Two M8 studs, 34 mm apart one above the other, hold a brace's 6 mm end tab to the open side of a lipped steel channel, and they need something firm to pull against. The channel is 98 mm high in 3 mm sheet; from its mid-height the lips begin 33 mm up and down, and their bends begin at 43 mm. The studs are 20 mm long with a collar 9 mm across and 1 mm high at the root, take nuts 8 mm high inside the channel, and can be pulled outward with 1.3 kN together; 1,200 a year.

A plain plate behind the lips would bow as the nuts draw it up, so the tab should seat on solid metal. This plate lies behind the lips and has a raised land that fills the gap between them, flush with their outer faces. The nuts then squeeze tab and plate directly together.

It starts as an 8 mm S235 blank, laser cut to 36 x 82 mm. Both ends are milled down by 3 mm, the thickness of the lips, which leaves a land 65 mm high in the 66 mm gap. The 5 mm ends reach 8 mm behind each lip and stop 2 mm short of the bends. There they are welded to the lips.

With 0.66 kN at each stud, 16 mm from the lip's edge, the moment is 10.5 N m. Across a hole, 26 mm of width at 8 mm thickness gives 38 MPa.

The two holes are 10 mm, so the studs' collars enter with 0.5 mm to spare all round. The studs stand out 12 mm behind the plate, enough for the nuts.

The model, in CadQuery:

```python
"""Clamp plate. Welded across a bar's lips. Its land stands flush between them, and nuts on two M8 studs draw a gusset's tab onto it."""

import cadquery as cq

SHEET = 3
BAR_H = 98
BAR_LIP = 16
GUSSET_STUD_PITCH = 34
GUSSET_STUD_HOLE = 10
CLAMP_W, CLAMP_H, CLAMP_T, CLAMP_CORNER = 36, 82, 8, 2
CLAMP_LAND = BAR_H - 2 * BAR_LIP - 1

clamp = (
    cq.Workplane("XY")
    .rect(CLAMP_W, CLAMP_H)
    .extrude(SHEET - CLAMP_T)
    .edges("|Z")
    .fillet(CLAMP_CORNER)
    .faces(">Z")
    .workplane()
    .rect(CLAMP_W, CLAMP_LAND)
    .extrude(SHEET)
    .faces(">Z")
    .workplane()
    .rarray(1, GUSSET_STUD_PITCH, 1, 2)
    .hole(GUSSET_STUD_HOLE)
)

result = clamp
```
